Inside a worn battery pack ten sleeved 18650 cells, each 19 x 65 mm and 465 g together, lie crosswise in two rows, and this part must keep them apart and from sliding when the pack is knocked or dropped. From the pack's inside floor and the first cell's axis, the cells follow each other every 11.3 mm along the pack, with axes alternately 26.7 and 10.9 mm high, beginning high; welded links 0.4 mm thick join their ends, no lower than 6.5 mm above the floor. The room is 68 mm wide and runs from a plug seat 5 mm before the first axis to a circuit board 138 mm after it, wires must run lengthwise under the middle of the cells, and foam in the lid presses the cells down. The plug seat is 5.6 mm high; above it the room goes on to the pack's end wall, 19 mm before the first axis, and a screw post 14 mm off the middle reaches to 11.7 mm before that axis. A stop switch 19 mm thick hangs from the lid in the middle, 123 mm after the first axis; its body ends 12 mm above the floor and its lugs 5 mm. Build 150 a year.

Only the cells' ends need holding, and the wires want the middle free. So the part is two upright combs, 3.5 mm thick and 56 mm apart, tied by a low bar at each end. PA12 powder printing makes the whole in one piece without supports, and the material is tough enough for thin webs.

Each comb has round seats of 9.65 mm radius, 0.15 more than a cell. The lower row sits deep in them, 1.4 mm above the floor. The upper row rests on the tops of the combs' teeth and in the gaps between the lower cells, while the foam holds it down.

The first upper cell needs more, for no lower cell lies before it. Seats that ended 2.5 mm before its axis would have risen by only 0.3 mm there: a knock along the pack could swing it round the screw post, off one comb, and strain its welded links. So each comb reaches forward under this cell, 8 mm above the floor and 2.4 mm clear of the plug seat, and ends in a horn that starts 9.65 mm before the cell's axis and stands as high as the axis, 26.7 mm.

The horn is 8.85 mm thick and ends 0.5 mm short of the pack's end wall, which backs it. If it stood free, a blow at its top would bend the comb's front tooth, 4.6 by 3.5 mm where the reach leaves it, on an arm of 18.7 mm. At 45 MPa the tooth would break under 30 N, which is half a cell at 130 times its weight, and a drop on a hard floor can exceed that.

Outside each comb a thin foot ends in a lip 0.85 mm thick. The two lips stand 66 mm apart, so a lower cell can slide by no more than 1 mm; an upper one stops at the walls of the room, after about 2 mm. The lips are only 6 mm high and stay under the welded links.

CAD program (CadQuery, mm):

```python
"""Cell cradle. Two combs that stand on the base and keep the cells apart and from sliding.
x runs across the pack, y along it and z up; the pack's inside floor is at z = 15, and the first cell's axis at y = -44."""

import cadquery as cq

WALL = 2
BATTERY_W = 72
BATTERY_Z = (13, 55)
CELL_D = 19
CELL_FIRST = -44
CELL_PITCH = 11.3
CELL_Z = (41.7, 25.9)
CELLS = [(CELL_FIRST + CELL_PITCH * k, CELL_Z[k % 2]) for k in range(10)]


def pad(x0, x1, y0, y1, start, end):
    """Feature: an oblong extruded between two heights."""
    return cq.Workplane("XY", origin=(x0, y0, start)).box(x1 - x0, y1 - y0, end - start, centered=False)


floor, x, r = BATTERY_Z[0] + WALL, BATTERY_W / 2 - WALL - 0.15, CELL_D / 2 + 0.15
y0, y1 = CELL_FIRST - 2.5, CELLS[-1][0] + r + 4
horn = CELL_FIRST - 18.5  # 0.5 short of the pack's end wall, which backs it

comb = pad(28, 31.5, y0, y1, floor, CELL_Z[0] - 6)
comb = comb.union(pad(28, 31.5, horn, CELL_FIRST, floor + 8, CELL_Z[0]))  # over the plug seat, to hold the first cell from the front
for y, z in CELLS:
    low = z - CELL_D / 2
    comb = comb.cut(
        cq.Workplane("YZ")
        .moveTo(y - r, z + CELL_D)
        .lineTo(y - r, low + r)
        .threePointArc((y, low), (y + r, low + r))
        .lineTo(y + r, z + CELL_D)
        .close()
        .extrude(x)
    )
comb = comb.union(pad(31, x, y0, y1, floor, floor + 1.2))
comb = comb.union(pad(x - 0.85, x, y0, y1, floor, floor + 6))

cradle = (
    comb.mirror("YZ", union=True)
    .union(pad(-x, x, y1 - 4, y1, floor + 4, floor + 8))
    .union(pad(-31.5, 31.5, y0, y0 + 3, floor + 8, floor + 14))
)

result = cradle
```
